In each pole of a 690 V circuit breaker this link pushes the live side's contact carrier from an earthed steel crank.
- Pivots: 31.65 apart.
- Carrier end: an insulating lug 9 wide, end radius 8.5, on a 10 mm steel pin.
- Crank end: a steel crank 5 wide, end radius 7.5, on a turning 8 mm pin. On the middle pole, other steel links stand 6 mm to each side of the centre plane here.
- Load: 680 N closed, 5.8 kN in compression at a fault's peak.
- Insulation: 12 kV impulse between the ends.
- Motion: it passes through a window 19 wide and 40 high, shifting about 24 mm at some 25° to the horizontal, while its axis slopes 6 to 19° the other way. With the contacts parted it should shut the window against arc gas.
- Three a product, 12,000 a year.

The link is strut, insulator and shutter at once. SMC, pressed in a mould, gives glass-reinforced strength together with insulation.

- Both ends are forks, so each pin is loaded on two sides. Between the fork floors stand 13.8 mm of solid SMC.
- At the carrier end the cheeks are 4.25 thick. On the 10 mm pin the fault's peak gives 5800 / (2 x 4.25 x 10) = 68 MPa.
- The crank end must fit within 12 mm, so it steps down to 11.8. A turning 8 mm pin would wear such thin cheeks. The holes are 12.1, for hardened bushes of 12 x 3, which bring the pressure on the SMC to 81 MPa.
- The body is 18 wide in the 19 mm window. Its upper and lower edges slope at 34° to its axis, roughly along its travel, so that it keeps filling the opening as it moves.

Slides form the forks; the pivot holes are drilled and reamed in one jig, which holds their distance.

The part in CadQuery (millimetres):

```python
"""Pole link. Insulates the pole from the mechanism, and shuts the window in the case against the arc gas while the contacts are parted. Its forks take the carrier's lug, at the origin, and the crank. It is drawn upside down: its upper edge lies toward -y."""

from math import acos, cos, degrees, radians, sin, tan
import cadquery as cq


def polar(radius, angle, about=(0, 0)):
    return (about[0] + radius * cos(radians(angle)), about[1] + radius * sin(radians(angle)))


sides = (-1, 1)  # of the parting plane
draft_angle = 0.5  # on all mouldings
slip = 0.2  # play of moulded and cut fits
lug_width = 9
carrier_pin_d = 10
carrier_pin_length = 18
lever_thickness = 5
pole_link = 31.65
link_half, link_eyes, link_slant = carrier_pin_length / 2, (7.5, 9), 34  # of the pole link; its upper and lower edges slant along its way through the window
link_nose, link_bush_size = 5.9, (12, 3)  # half its width round the crank pin; outside and length of the bushes there
link_edges = (((1, -25.7), 24.5), ((-3.5, 7.5), 22))  # where each begins, and its length
lug_slot, crank_slot = ((1.5, -13.5), (9.4, -8), (9.4, 4.2), (-1, 13)), 23.2  # the floors of its two forks
reach = 2.5 * pole_link


def fork_gap(width, start, end):
    """The gap of a fork, widening from start to end by the draft."""
    near = width / 2
    far = near + abs(end - start) * tan(radians(draft_angle))
    return (
        cq.Workplane("XZ")
        .polyline([(start, -near), (end, -far), (end, far), (start, near)])
        .close()
        .extrude(1.5 * pole_link, both=True)
    )


# The taut outline round the two eyes, joined with the slanting edges
(top, top_end), (bottom, bottom_end) = [(start, polar(length, link_slant, start)) for start, length in link_edges]
crank_pin = (pole_link, 0)
lug_eye, crank_eye = link_eyes
tangent = degrees(acos((lug_eye - crank_eye) / pole_link))
web = (
    cq.Workplane("XY")
    .moveTo(*polar(lug_eye, tangent))
    .threePointArc((-lug_eye, 0), polar(lug_eye, -tangent))
    .lineTo(*polar(crank_eye, -tangent, crank_pin))
    .threePointArc((pole_link + crank_eye, 0), polar(crank_eye, tangent, crank_pin))
    .close()
    .extrude(-1)
)
shutter = (
    cq.Workplane("XY")
    .polyline([top, top_end, crank_pin, (crank_slot, 0), bottom_end, bottom, (bottom[0], 0), (top[0], 0)])
    .close()
    .extrude(-1)
)

# Inside corners rounded by 2, outside corners by 1; drafted both ways from the parting
link = (
    web.union(shutter)
    .faces(">Z")
    .wires()
    .toPending()
    .offset2D(2)
    .offset2D(-3)
    .offset2D(1)
    .extrude(link_half, combine=False, taper=draft_angle)
    .mirror("XY", union=True)
)

# For the lug and for the crank
lug_floor = (
    cq.Workplane("XY")
    .polyline([*lug_slot, (-reach, lug_slot[-1][1]), (-reach, lug_slot[0][1])])
    .close()
    .extrude(link_half, both=True)
)
link = link.cut(fork_gap(lug_width + 0.5, lug_slot[1][0] + 1, -reach).intersect(lug_floor))
link = link.cut(fork_gap(lever_thickness + 0.5, crank_slot, reach))

# Steps that make room for the other steel links beside the crank
step_foot = crank_slot + (link_half - link_nose) * tan(radians(draft_angle))
for s in sides:
    step = (
        cq.Workplane("XZ")
        .polyline([
            (crank_slot, s * link_half),
            (step_foot, s * link_nose),
            (2 * pole_link, s * link_nose),
            (2 * pole_link, s * link_half),
        ])
        .close()
        .extrude(pole_link, both=True)
    )
    link = link.cut(step)

# Pin holes
for centre, diameter in (((0, 0), carrier_pin_d + slip / 2), (crank_pin, link_bush_size[0] + slip / 2)):
    link = link.cut(cq.Workplane("XY").center(*centre).circle(diameter / 2).extrude(2 * link_half, both=True))

result = link
```
